Please design the support that carries a swivel caster above an opening in a robot's base plate.

Take the swivel axis at the plate's top face as datum. The caster's 60 x 60 mounting plate has four M6 holes on a 46 mm square, and its top face must sit 51 mm up. Below it the caster sweeps a circle of 62 mm radius. The opening is 128 mm wide across the direction of travel, and the base plate can be tapped M5 beside it. Stay within 98 mm of the axis sideways and 35 mm fore and aft.

The caster is unsprung. Rolling onto a sill sends about 1,200 N up through it, with a rearward share. A sill met at full speed may send 4.2 kN once, which may bend the part but not collapse it. Floors can be wet. Yearly need: 4,000.

A hat-shaped bridge spans the opening: a flat top for the caster, two legs and two feet. The legs stand left and right of the caster, 130 mm apart inside, which clears the swivel circle by 3 mm. Rearward shocks then run along the legs' 66 mm width, their stiff direction.

Under 1,200 N the top bends at the caster screws. 600 N x 44.5 mm on a net section of 52.8 x 5 mm gives 121 MPa, against 235 MPa for S235. A 3 mm sheet would reach 337 MPa. For the single hard blow, yielding at screw rows and corners together holds (97 + 78) N m / 22.25 mm = 7.8 kN of upward load. The rearward share lowers this, so it needs a test.

It is laser cut, bent four times and zinc plated. The 6.5 mm foot holes, 172 x 40 mm apart, lie within the bending die and are drilled afterwards.

CAD program (CadQuery, mm):

```python
"""Caster bridge."""

import cadquery as cq

SKIRT_Z = 30
CLEAR = {5: 5.5, 6: 6.6}  # ISO 273 medium
BASE_Z = SKIRT_Z
BASE_T = 15
BASE_TOP = BASE_Z + BASE_T
CASTER_H = 96
CASTER_ROOM = 64
CASTER_SCREWS = [(x, y) for x in (23, -23) for y in (23, -23)]
BRIDGE = (2 * CASTER_ROOM + 2, CASTER_H - BASE_TOP, 192, 66, 5, 172, 40)


def hat(sizes, foot_hole, top_holes, top_hole):
    """A strip bent to an inside radius of one thickness."""
    clear, height, over, depth, t, across, along = sizes
    inner, outer, end = clear / 2, clear / 2 + t, over / 2
    profile = [
        (-end, 0), (-inner, 0), (-inner, height), (inner, height), (inner, 0), (end, 0),
        (end, t), (outer, t), (outer, height + t), (-outer, height + t), (-outer, t), (-end, t),
    ]
    return (
        cq.Workplane("XZ")
        .polyline(profile)
        .close()
        .extrude(depth / 2, both=True)
        # inside, then outside of the bends
        .edges("|Y and (not (<X or >X or <Z or >Z))")
        .fillet(t)
        .edges("|Y and (<Z or >Z) and (not (<X or >X))")
        .fillet(2 * t)
        .faces(">Z")
        .workplane(origin=(0, 0, height + t))
        .pushPoints(top_holes)
        .hole(top_hole)
        .rarray(across, along, 2, 2)
        .hole(foot_hole)
    )


result = hat(BRIDGE, CLEAR[5] + 1, CASTER_SCREWS, CLEAR[6])
```
